Two places on a robot's centre line need a support between its base plate and its deck. Take the top of the base plate as zero: the underside of the deck is at 110 mm. Both plates are 4 mm thick and have a countersunk M5 hole on the support's axis. The screws are M5 × 14, one from below and one from above.

The deck carries 20 N of payload, which may stand at its edge, 90 mm to one side. Assume that one support takes all of that moment.

At the front place a sheet-metal wall stands 8 mm ahead of the axis. Cables are tied to the support there, so no sharp edges. Dry use, some dust. Two a year.

An edge load of 20 N at 90 mm makes 1.8 Nm, which is what sizes this part; the straight load is trifling.

It is a plain 12 mm bar of 6061-T6, 110 mm long. The bar keeps its bought diameter, so the lathe only faces the ends, chamfers them 0.5 mm and taps them. At the threaded ends the bending stress is 1,800 / 164 = 11 MPa. The 6 mm radius leaves 2 mm to the sheet wall.

The flat ends matter as much as the shank: the moment tries to tip the post on its rim, 5.5 mm from the axis, and 1,800 / 5.5 = 330 N of screw tension prevents it.

Each screw reaches 10 mm into the post, so the M5 threads are 12 mm deep. Black anodising finishes the bar.

The part in FreeCAD (millimetres):

```python
"""Deck post."""

import FreeCAD as App
import Part
from FreeCAD import Vector

BASE_Z = 44
BASE_T = 4
BASE_TOP = BASE_Z + BASE_T
DECK_T = 4
DECK_TOP = 162
DECK_Z = DECK_TOP - DECK_T
POST_D = 12
UP = Vector(0, 0, 1)
DOWN = Vector(0, 0, -1)
PITCH = {2: 0.4, 3: 0.5, 4: 0.7, 5: 0.8, 6: 1}
POINT = 0.3  # a drill's point, in diameters


def tapped(at, along, screw, thread):
    """A blind tapped hole. The thread is plain, at its major diameter; the hole ends in the drill's point."""
    d = screw - PITCH[screw]
    depth = thread + 2.5 * PITCH[screw]
    major = Part.makeCylinder(screw / 2, thread, at, along)
    bore = Part.makeCylinder(d / 2, depth - thread, at + along * thread, along)
    point = Part.makeCone(d / 2, 0, POINT * d, at + along * depth, along)
    return major.multiFuse([bore, point])


POST_L = DECK_Z - BASE_TOP
POST_HOLES = [tapped(Vector(0, 0, 0), UP, 5, 12), tapped(Vector(0, 0, POST_L), DOWN, 5, 12)]

post = Part.makeCylinder(POST_D / 2, POST_L)
post = post.makeChamfer(0.5, [e for e in post.Edges if isinstance(e.Curve, Part.Circle)])
for hole in POST_HOLES:
    post = post.cut(hole)

result = post.removeSplitter()
Part.show(result)
```
